Foot of a 50 mm signal tower. The first module drops onto it and turns 25° clockwise to lock. Datum: centre of its underside, z up, angles from +x.

- Shelf below: O-ring 36 x 1.5; bosses 7.4 mm wide, 4 mm high, 12 mm out at 0°, 120°, 240°, for 3 mm screws.
- Terminal board, same screws: 36.6 mm round, underside z = 6; 9 mm centre hole with a notch 4 mm wide out to x = 7.8; edge notches 8.4 mm wide, in to 16.5 mm from the axis, at 0°, 120°, 240°.
- Cable, 5 to 8 mm, on the axis, secured against pulling.
- Module: bore 41.9 mm; flange face z = 11.2, on an O-ring 45 x 1.8; ledges at z = 16, sloping 4°, for lugs 45.2 mm across: 13 mm wide facing +x, 9 mm wide at x = −11 facing ±y; detent notch 0.95 mm deep at 53°; hollow round the axis, 24 mm wide at z = 24.5.
- Contacts lean on a 37.3 mm bore at z = 16.7.
- Entry mark at −67.5°.
- 340 N on one lug; 5 N m.
- 30,000 a year.

One moulding in PC V0 does all this: a cup for the board with a 41.6 mm spigot above it. Three slides form the spigot's outside with its lugs. Behind each lug an 8 mm rib leads the pull down to a standoff, where the screws hold.

The O-ring lies on a shoulder 1.4 mm below the flange, so it is squeezed by 22%. A 45.3 mm seat inside it stops 0.1 mm short of the flange and catches a sideways push.

The detent is an arm, 4.5 mm high, slit free of the spigot's 2.1 mm wall. Its cam, 11.4 mm from the root, moves in by about 0.7 mm: roughly 1.7% strain.

The cable rises through a 9 mm hole beside a post. A tie goes round both above a 1 mm step, which takes the pull. A ring groove from below keeps the outer wall even. The entry mark is a shallow groove, 3 mm wide.

The part in CadQuery (millimetres):

```python
"""Terminal housing."""

import cadquery as cq
from math import cos, radians, sqrt, tan

BODY_R = 25
LIGHT_TURN = -22.5
WALL, ROOT_ROUND, DRAFT, FIT_DRAFT = 2, 0.8, 1, 0.75
RAMP = 4
PLAY, GAP, LEAD_IN = 0.15, 0.2, 0.4  # play on a radius, gap between faces
SPIGOT_R, THROAT_R, SPIGOT_H = 20.8, 18.7, 10
JOINT_CORD = 1.8
SQUEEZE = 0.4
SEAT_R = 22.65
SEAT_PLAY = 0.1  # the seat stands clear of the locked module's flange, and stops it under a sideways push
LUG_R, LUG_Z, LUG_BEVEL = 22.6, 6, 0.8
LUGS = [(0, 0, 13), (90, 11, 9), (270, -11, 9)]  # side core's way, offset, width; the wide lug allows one way in
ARM_X, ARM_Z, ARM_L, ARM_H, SLIT = 1.4, 2.5, 12.8, 4.5, 1  # detent arm, from its root
CAM_AT = 53
CAM_W = 3.8
CAM_H = 0.95
CAM = [(-PLAY, -CAM_W / 2), (CAM_H, 0), (-PLAY, CAM_W / 2)]
LUG_TOP = SPIGOT_H - LEAD_IN
SEAT_H = JOINT_CORD - SQUEEZE - GAP
SCREW_HOLE = 3.4
BASE_H, INDEX_W, INDEX_H, INDEX_DEPTH = 10, 3, 8, 0.5
SCREW_R, BOSS_R, BOSS_H, STANDOFF_R = 12, 3.7, 4, 5.2  # clear of the contacts' solder joints
RIB_R = 17
RIB_W = 8
CABLE_HOLE_D = 9
TIE_X, TIE_POST, TIE_STEP, TIE_Z, TIE_H = 4, 3.6, 1, 19.5, 5  # the cable is tied to a post, above a step that takes the pull
CORING_R = (20.5, 23)  # a ring groove from below keeps the housing's walls even
STANDOFF_H = BOSS_H + WALL


def lean(height, angle=DRAFT):
    return height * tan(radians(angle))


def turned(*profile):
    """A profile of (r, z) points revolved about z."""
    return cq.Workplane("XZ").polyline(profile).close().revolve(360, (0, 0, 0), (0, 1, 0))


def ring(r0, r1, z0, z1):
    return turned((r0, z0), (r1, z0), (r1, z1), (r0, z1))


def lug_side(half):
    """A lug seen from outside: the ramp below, bevelled where it meets its ledge and where it finds its channel."""
    rise = lean(half, RAMP)
    return [
        (-half, LUG_Z - rise),
        (half - LUG_BEVEL, LUG_Z + lean(half - LUG_BEVEL, RAMP)),
        (half, LUG_Z + rise + LEAD_IN),
        (half, LUG_TOP - LUG_BEVEL),
        (half - LUG_BEVEL, LUG_TOP),
        (LUG_BEVEL - half, LUG_TOP),
        (-half, LUG_TOP - LUG_BEVEL),
    ]


def spigot():
    """The male bayonet before it is bored. The seal lies round its seat, and the module's rim clears the shoulder"""
    male = ring(0, SEAT_R, -GAP, SEAT_H - SEAT_PLAY).union(
        ring(0, SPIGOT_R, 0, SPIGOT_H).edges(">Z").chamfer(LEAD_IN)
    )
    hoop = ring(THROAT_R, LUG_R, SEAT_H, SPIGOT_H)
    for way, offset, width in LUGS:
        lug = (
            cq.Workplane("YZ")
            .center(offset, 0)
            .polyline(lug_side(width / 2))
            .close()
            .extrude(BODY_R)
            .intersect(hoop)
        )
        male = male.union(lug.rotate((0, 0, 0), (0, 0, 1), way))
    # the slit that frees the arm
    slit = (
        cq.Workplane("XY")
        .box(ARM_L + SLIT, BODY_R, ARM_H + 2 * SLIT, centered=(False, False, True))
        .cut(cq.Workplane("XY").box(ARM_L, BODY_R, ARM_H, centered=(False, False, True)))
        .translate((ARM_X, 0, ARM_Z + ARM_H / 2))
    )
    cam = (
        cq.Workplane("XY", origin=(0, 0, ARM_Z))
        .center(SPIGOT_R, 0)
        .polyline(CAM)
        .close()
        .extrude(ARM_H)
        .rotate((0, 0, 0), (0, 0, 1), CAM_AT)
    )
    return male.cut(slit).union(cam)


def terminal_room():
    top = BASE_H + SPIGOT_H
    room = (
        turned((0, WALL), (THROAT_R - lean(top - WALL, FIT_DRAFT), WALL), (THROAT_R, top), (0, top))
        .edges("<Z")
        .fillet(ROOT_ROUND)
        .union(ring(0, CABLE_HOLE_D / 2, 0, WALL))
    )
    # standoffs for the board
    neck = SCREW_R + sqrt(STANDOFF_R**2 - (RIB_W / 2) ** 2)
    standoff = (
        cq.Workplane("XY")
        .moveTo(neck, -RIB_W / 2)
        .lineTo(SCREW_R + BODY_R, -RIB_W / 2)
        .lineTo(SCREW_R + BODY_R, RIB_W / 2)
        .lineTo(neck, RIB_W / 2)
        .threePointArc((SCREW_R - STANDOFF_R, 0), (neck, -RIB_W / 2))
        .close()
        .extrude(STANDOFF_H, taper=FIT_DRAFT)
    )
    for angle in (0, 120, 240):
        room = room.cut(standoff.rotate((0, 0, 0), (0, 0, 1), angle))
    # a rib leads each lug's pull down to a standoff
    ribs = (
        cq.Workplane("XY")
        .polarArray(BODY_R, 0, 360, 3)
        .rect(2 * (BODY_R - RIB_R), RIB_W)
        .extrude(top, taper=FIT_DRAFT)
    )
    return room.cut(ribs)


# index groove
groove = (
    cq.Workplane("XZ")
    .center(BODY_R * cos(radians(-90 - LIGHT_TURN)), BASE_H)
    .rect(INDEX_W, 2 * INDEX_H)
    .extrude(BODY_R)
)
(r0, r1), deep = CORING_R, BASE_H - WALL
coring = turned((r0, 0), (r1, 0), (r1 - lean(deep), deep), (r0 + lean(deep), deep))
bosses = (
    cq.Workplane("XY")
    .polarArray(SCREW_R, 0, 360, 3)
    .circle(BOSS_R + PLAY)
    .extrude(BOSS_H, taper=DRAFT)
)
screw_holes = (
    cq.Workplane("XY")
    .polarArray(SCREW_R, 0, 360, 3)
    .circle(SCREW_HOLE / 2)
    .extrude(BODY_R)
)

housing = (
    ring(0, BODY_R, 0, BASE_H - GAP)
    .cut(groove)
    .union(ring(0, BODY_R - INDEX_DEPTH, 0, BASE_H - GAP))
    .union(spigot().translate((0, 0, BASE_H)))
    .cut(terminal_room())
    .cut(coring)
    .cut(bosses)
    .cut(screw_holes)
)
for thick, height in (TIE_POST, TIE_Z), (TIE_POST - TIE_STEP, TIE_Z + TIE_H):
    post = (
        cq.Workplane("XY")
        .center(TIE_X + thick / 2, 0)
        .rect(thick, TIE_POST)
        .extrude(height, taper=FIT_DRAFT)
    )
    housing = housing.union(post)

result = housing
```
